- Job: holds the main bearing of a robot's base joint in line with its strain wave gear.
- Datum z = 0: front face of the gear's outer ring. That ring is 98 mm across, with a 67 mm spigot 1.5 mm high.
- Inside, a flexing steel cup 63 mm across ends at z = 22; a 60 mm collar turns between there and the bearing.
- Crossed roller bearing 50 × 80 × 13 with a split outer ring, rear face at z = 24.5.
- A clamp ring is centred on the bearing, presses on its front face at z = 37.5, and reaches back round it to z = 36.2. It must not touch the housing.
- Twelve M4 screws run through the whole stack on a 90 mm circle, 30° apart, except that the one at 30° stands at 34°.
- Surrounding bore: 98.8 mm, fixed, up to z = 9. From z = 9.7 on, a cup with a 99 mm bore turns round the housing and must not touch it.
- The bearing passes on up to 333 N m of tilt.
- 500 needed a year.

The clamp ring has to grip the bearing, not the housing. So the 80 mm seat is 11.5 mm deep for a 13 mm bearing, and the outer ring stands 1.5 mm proud. The housing ends at z = 36, which leaves 0.2 mm under the clamp ring when its screws are tight.

Behind the bearing, the bore steps to 72 mm. That gives the outer ring a shoulder 4 mm wide and clears the turning collar by 6 mm. The rest of the bore is 67 mm: it fits the gear's spigot and leaves about 2 mm round the flexing cup, so one diameter does both jobs.

Outside it is 98 mm, flush with the gear. The 4.5 mm screw holes then keep 2.75 mm of metal to the bearing seat and 1.75 mm to the outside. The odd hole at 34° lets the piece go on one way only.

It is turned from 6061-T6 tube, which wastes little metal on such a large bore, and drilled on the mill.

The model, in build123d:

```python
"""Bearing housing J1. Here z = 0 is the rear face of the gear's outer ring, 10 mm behind the brief's datum."""

import math
from types import SimpleNamespace as Sizes
from build123d import *

CLEAR = {2: 2.2, 2.5: 2.7, 3: 3.4, 4: 4.5, 5: 5.5, 6: 6.6, 8: 9}
LEAD_IN = 0.4
KEYING = Sizes(near=35, by=4)  # in a keyed bolt circle the hole nearest this angle stands so far off, and its pieces fit one way only


def bolts(d, count, circle, start=0, length=0, keyed=False):
    """A bolt circle: thread, count, diameter, angle of the first, length of the screws."""
    return Sizes(**locals())


LARGE = Sizes(name="large", tube=15, journal=20, bearing="6804", race=24, bearing_od=32, bearing_w=7, seal_od=26, seal_w=4, clip_groove=19, clip_t=1.2,
              floor=6, shield_t=6, board_d=72, posts=bolts(2.5, 3, 64, 60, 8), board_screws=(180, 60, 275), brake_screws=bolts(2.5, 3, 50, 30, 14), notch=28, leg_w=16,
              nose=(18, 24, 3), washer=(31.6, 26.4, 0.4), keeper=(2.5, 25), key=(3, 30), window_r=2.2, gauge=3, gauge_plug=270, eye=0,
              bridge=Sizes(turn=-20, plug=(21, -6), pitch=6.2, rows=(5.2, -5.55), pad=(17.4, 6, 2.5)),
              plugs={"bus in": (18, 90), "bus out": (18, 216), "brake": (26, 246), "torque": (15, 148)})
SPIGOT = 1.5
WINDING_GAP = 1
BRAKE_L = 12
POST_L = 18
SPACER_L = 3
BOARD_T = 1.6
ENCODER = Sizes(d=34, track_r=13.5, gap=1.3, motor_hub=4.2, disc=2, collar=3.5, screw=(2, 3))  # nonius rings of 32 pole pairs; gap: from ring to board
HEAT_LEG = 330
WAVE_H = 1.4
MAGNET_OVER = 1
KEY_DEPTH = 3
STACKER = Sizes(angle=120, inset=6.5, size=(3.4, 5.1), header=5.1, socket=4.4, pitch=1.27, hole=7)
STOP = Sizes(beyond=2, at=45, gap=0.5, notch=8)  # degrees past the travel; the tooth's angle; room over lug and tooth; width of a notch for a sunk screw head


def cartridge(**sizes):
    """One size of joint, with the levels that follow from its parts. frame and output name its housing's pieces and those round its main bearing."""
    usual = dict(frame=sizes["size"], output=sizes["size"], hub_d=sizes["boss"], hub_sunk=sizes["hub"].d, spline_g=sizes["gear_g"] / 2, lug=4, tooth_angle=20, tie_sunk=0)
    j, r = Sizes(**{**usual, **sizes}), sizes["rear"]
    j.roller_z = j.cup_l + 2.5
    j.clamp_z = j.roller_z + j.roller_w
    j.housing_top = j.clamp_z - SPIGOT
    j.clamp_top = j.clamp_z + j.lip_w + 0.5
    j.track_z = j.clamp_top + j.tie_sunk
    j.tooth = j.lug - STOP.gap
    j.sensor_z = j.track_z + j.lug + STOP.gap
    j.spigot_z = j.clamp_top + 2 * STOP.gap - SPIGOT
    j.front = j.sensor_z + j.sensor_t
    j.nut_z = j.cup_l - j.boss_t - j.nut_t
    j.key_z = j.cup_l - j.boss_t - KEY_DEPTH
    j.bearing_z = -3.5 - r.seal_w - r.bearing_w
    j.stack_top = -r.floor - WINDING_GAP - j.winding
    j.stack_z = j.stack_top - j.stack
    j.shield_top = j.stack_z - j.winding - WINDING_GAP
    j.carrier_end = j.shield_top - SPIGOT
    j.shield_z = j.shield_top - r.shield_t
    j.rear_z = j.shield_z + 1 + WAVE_H
    j.magnet_z = j.stack_z - MAGNET_OVER
    j.nose_z = j.nut_z + r.nose[2] - 0.8
    j.brake_z = j.shield_z - BRAKE_L
    j.shaft_end = j.shield_z - POST_L + ENCODER.gap
    j.encoder_z = j.shield_z - POST_L - BOARD_T
    j.drive_z = j.encoder_z - STACKER.socket - STACKER.header
    j.plate_z = j.drive_z + SPACER_L
    j.back = j.drive_z - BOARD_T
    j.hub_bore = max(r.tube + 0.5, j.hub.circle - 14)
    j.tube_l = math.floor(j.front - j.drive_z)
    j.shield_screws = bolts(2, 4, j.stator + 4, 15, 8)
    j.posts = bolts(r.posts.d, r.posts.count, j.brake_d + 8, r.posts.start, r.posts.length)  # the encoder board's, outside the brake
    j.leg_screws = bolts(2.5, 2, j.posts.circle, HEAT_LEG - 180, 25)
    j.leg_sunk = round(j.carrier_end - 0.5 - j.leg_screws.length - j.plate_z, 1)
    j.keepers = bolts(r.keeper[0], 2, j.hub.circle, 45, r.keeper[1])  # hold the output stack together without the sensor
    j.keeper_sunk = j.keepers.d + 0.5
    j.key = bolts(r.key[0], 1, j.hub.circle, j.keepers.start + 360 / j.hub.count, r.key[1])  # the dowel that clocks every layer of that stack
    return j


DRIVE_25 = dict(size=25, rear=LARGE, rated=67, peak=157, gear_g=420, ring_w=10, pilot=67, pitch_d=63.5, cup_l=32, boss=40, boss_t=3.5, nut_t=9.5, lip_w=4, pin=(4, 10),
                stator=70, stack=18, winding=5, rim=2, gap_d=51, rotor_bore=40, motor_nm=1.25, rpm=3000, motor_g=(161, 110, 112), amps=7.9, awg=18, lead_r=31,
                flange_od=98, body=78, brake_d=56, brake_nm=1, brake_g=160)
WIDE_25 = cartridge(frame="J1", output="J1", ring_od=98, spline_g=340, roller_d=50, roller_od=80, roller_w=13, roller_g=270, collar=60, lip_od=72, tooth_angle=8.5, tie_sunk=4,
                    hub_d=48, hub_sunk=8, sensor_od=94, sensor_id=70, sensor_t=9, gauge_web=(6, 0.8), rib=2, ribs=3, pin_r=41, web=7, flange_t=8.5, seat=78, ledge=8,
                    ties=bolts(4, 4, 90, 30, 60, True), mounts=bolts(4, 12, 90, 0, 70, True), hub=bolts(4, 8, 30, 22.5, 40), link=bolts(5, 8, 82, 22.5, 16), **DRIVE_25)
DOWN = (Align.CENTER, Align.CENTER, Align.MAX)
FLIP = Rot(180, 0, 0)


def outline(points, chamfer=0):
    """A face inside points (u, v). A third number rounds that corner; chamfer breaks the square outside corners."""
    corners, ends = [Vector(p[0], p[1]) for p in points], []
    sense = sum(a.cross(b).Z for a, b in zip(corners, corners[1:] + corners[:1]))
    for k, (point, at) in enumerate(zip(points, corners)):
        before, after = corners[k - 1] - at, corners[(k + 1) % len(corners)] - at
        back, on = before.normalized(), after.normalized()
        if len(point) == 3:
            half = math.acos(back.dot(on)) / 2
            leg, rise = point[2] / math.tan(half), point[2] / math.sin(half) - point[2]
            ends.append([at + back * leg, at + (back + on).normalized() * rise, at + on * leg])
        elif chamfer and at.X and on.cross(back).Z * math.copysign(1, sense) > 0.99 and min(before.length, after.length) > 2.2 * chamfer:
            ends.append([at + back * chamfer, at + on * chamfer])
        else:
            ends.append([at])
    edges = []
    for here, following in zip(ends, ends[1:] + ends[:1]):
        if len(here) > 1:
            edges.append(Edge.make_three_point_arc(*here) if len(here) == 3 else Edge.make_line(*here))
        edges.append(Edge.make_line(here[-1], following[0]))
    return Face(Wire(edges))


def turned(points, at=Location(), mode=Mode.ADD, chamfer=LEAD_IN):
    """Revolves an outline of (radius, height) about the z axis of at, with a lead-in on each edge."""
    points = [p for k, p in enumerate(points) if p != points[k - 1]]
    revolve(at * (Plane.XZ * outline(points, chamfer)), at.z_axis, mode=mode)


def steps(z, *rows):
    """The outline of a stepped round that starts at z; each row is a diameter and the height at which it ends."""
    points = []
    for d, to in rows:
        if points and points[-1][0] == d / 2:
            points[-1] = (d / 2, to)
        elif to != z:
            points += [(d / 2, z), (d / 2, to)]
        z = to
    return points


def sleeve(outside, inside, at=Location(), mode=Mode.ADD, chamfer=LEAD_IN):
    """A turned ring between two stepped rounds that run the same way."""
    turned(outside + inside[::-1], at, mode, chamfer if mode == Mode.ADD else 0)


def polar(r, angle, z=0):
    return (r * math.cos(math.radians(angle)), r * math.sin(math.radians(angle)), z)


def angles(pattern):
    even = [pattern.start + 360 * k / pattern.count for k in range(pattern.count)]
    return [a + KEYING.by if pattern.keyed and abs(a - KEYING.near) < 180 / pattern.count else a for a in even]


def ring(pattern, z, at=Location(), under=False):
    """The places of a bolt circle at height z; under: worked from below."""
    return [at * Pos(*polar(pattern.circle / 2, a, z)) * (FLIP if under else Location()) for a in angles(pattern)]


def drill(places, d, depth):
    with Locations(*places):
        Cylinder(d / 2, depth, align=DOWN, mode=Mode.SUBTRACT)


def through_pattern(j):
    """The holes through clamp ring, bearing housing and circular spline."""
    return j.mounts if j.mounts.circle == j.ties.circle else j.ties


j = WIDE_25

cup_room = min(j.pilot, math.ceil(j.pitch_d + 4.5))
with BuildPart() as housing:
    sleeve(steps(j.ring_w, (j.ring_od, j.housing_top)), steps(j.ring_w, (j.pilot, j.cup_l - 5), (cup_room, j.cup_l), (j.lip_od, j.roller_z), (j.roller_od, j.housing_top)))
    drill(ring(through_pattern(j), j.housing_top), CLEAR[j.ties.d], j.housing_top)

result = housing.part
```
